- Holds loose parts, 10 to 30 mm long, on a shaking feeder while a camera above finds them against a light below.
- Datum: the middle of the feeder's top face, which is 246 x 120 mm and has M3 threads at 119 mm to each side and 56 mm to front and rear.
- Space to the neighbours, from that middle: a fence 64 mm ahead, a hose cover 129.5 mm to the left, a post 133.5 mm to the right.
- A chute, 114 mm wide, drops parts in at the rear. Its lip reaches to 46 mm behind the middle, 34 mm above the datum, and may sink by 1 mm.
- Round parts must not roll about once the shaking stops.
- The floor must pass light evenly, and the tray shouldn't scratch the parts.
- 150 a year.

White acetal passes diffused light, slides well and is softer than metal parts. At 150 a year it is milled from plate in one set-up, all from above. How evenly the floor glows wants a test.

The tray is 250 x 124 mm, which leaves 2 mm to the fence and over 4 mm to the hose cover. It is 24 mm high, so the chute clears it by 10 mm. The walls are 5 mm thick and the floor 4 mm.

The pocket's corners have a 13 mm radius. That leaves solid corners for the screws, with about 2.3 mm between each hole and the pocket, so no screw head stands among the parts.

Eleven shallow grooves run lengthwise and 25 crosswise, all 9 mm apart. Each is 0.4 mm deep and 3.5 mm wide, cut with a 4 mm radius: enough to stop a slow round part that lies along it, and too shallow to hold flat ones. A part over 8 mm thick rests on the groove's two edges. One of 20 mm sinks in by 0.15 mm, and stays there until the floor tilts by 10 degrees.

Lengthwise grooves alone would miss that need. A round part that lies across them is longer than a groove is wide, so it would bridge them and roll the length of the tray. With both sets, a slow part that lies along either one rolls about 10 mm at most before a groove or a wall stops it. A 20 mm cylinder that rolls faster than about 13 mm/s runs on over the groove, whose far edge takes only 8% of its energy. How far such parts roll once the shaking stops wants a test on the feeder.

The ball cutter is small so that the grooves get close to the walls. Its centre runs to 5 mm from them, and a 10 mm part with one end against a wall has its middle just there, so its other end drops into the groove. A 10 mm radius would leave 7 mm of flat floor, on which such a part could roll along the wall. Whether both sets together stop parts that lie askew wants a test.

CAD program (build123d, mm):

```python
"""Tray."""

import math
from build123d import *

UP = (0, 0, 1)
RIGHT = (1, 0, 0)
REAR = (0, 1, 0)
UNDER_Z = (Align.CENTER, Align.CENTER, Align.MAX)
SIDES = (-1, 1)
CLEARANCE = {3: 3.4, 4: 4.5, 5: 5.5, 6: 6.6, 8: 9}
TRAY_L = 250
TRAY_W = 124
TRAY_H = 24
TRAY_WALL = 5
TRAY_FLOOR = 4
TRAY_SCREWS = [(s * (TRAY_L / 2 - 6), t * (TRAY_W / 2 - 6)) for s in SIDES for t in SIDES]
GROOVES, GROOVE_PITCH, GROOVE_L, GROOVE_R, GROOVE_DEPTH = 11, 9, 230, 4, 0.4
CROSS_GROOVES, CROSS_GROOVE_L = 25, 104  # in both sets the ball's centre runs to 5 from the walls


def at_z(points, z, origin=(0, 0)):
    return [(x + origin[0], y + origin[1], z) for x, y in points]


def outline(corners):
    """A face from its corners (x, y); a third number rounds that corner."""
    points, ends, edges = [Vector(c[0], c[1]) for c in corners], [], []
    for i, corner in enumerate(corners):
        p = points[i]
        if len(corner) == 2:
            ends.append((p, p))
            continue
        a, b = (points[i - 1] - p).normalized(), (points[(i + 1) % len(points)] - p).normalized()
        half, r = math.radians(a.get_angle(b)) / 2, corner[2]
        ends.append((p + a * (r / math.tan(half)), p + b * (r / math.tan(half))))
        edges.append(Edge.make_three_point_arc(ends[i][0], p + (a + b).normalized() * (r / math.sin(half) - r), ends[i][1]))
    edges += [Edge.make_line(ends[i - 1][1], ends[i][0]) for i in range(len(ends)) if (ends[i - 1][1] - ends[i][0]).length > 1e-6]
    face = Face(Wire(edges))
    return face if face.normal_at().Z > 0 else -face


def holes(points, face, d, depth):
    """Holes that start at points on a face that looks toward face."""
    with Locations(*[Plane(p, z_dir=face) for p in points]):
        Cylinder(d / 2, depth, align=UNDER_Z, mode=Mode.SUBTRACT)


with BuildPart() as part:
    with BuildSketch():
        RectangleRounded(TRAY_L, TRAY_W, 5)
    extrude(amount=TRAY_H)
    with BuildSketch(Plane.XY.offset(TRAY_FLOOR)):
        RectangleRounded(TRAY_L - 2 * TRAY_WALL, TRAY_W - 2 * TRAY_WALL, 13)
    extrude(amount=TRAY_H, mode=Mode.SUBTRACT)
    # Shallow grooves, lengthwise and crosswise, keep round parts that lie along either set from rolling
    for count, length, plane, way in ((GROOVES, GROOVE_L, Plane.XZ, RIGHT), (CROSS_GROOVES, CROSS_GROOVE_L, Plane.YZ, REAR)):
        end = length / 2 + GROOVE_R
        half = [(-end, 0), (end, 0), (end, GROOVE_R, GROOVE_R), (-end, GROOVE_R, GROOVE_R)]
        for i in range(count):
            off = (i - (count - 1) / 2) * GROOVE_PITCH
            middle = (off * way[1], off * way[0], TRAY_FLOOR + GROOVE_R - GROOVE_DEPTH)
            revolve(Pos(middle) * (plane * outline(half)), Axis(middle, way), mode=Mode.SUBTRACT)
    holes(at_z(TRAY_SCREWS, TRAY_H), UP, CLEARANCE[3], TRAY_H)

result = part.part
```
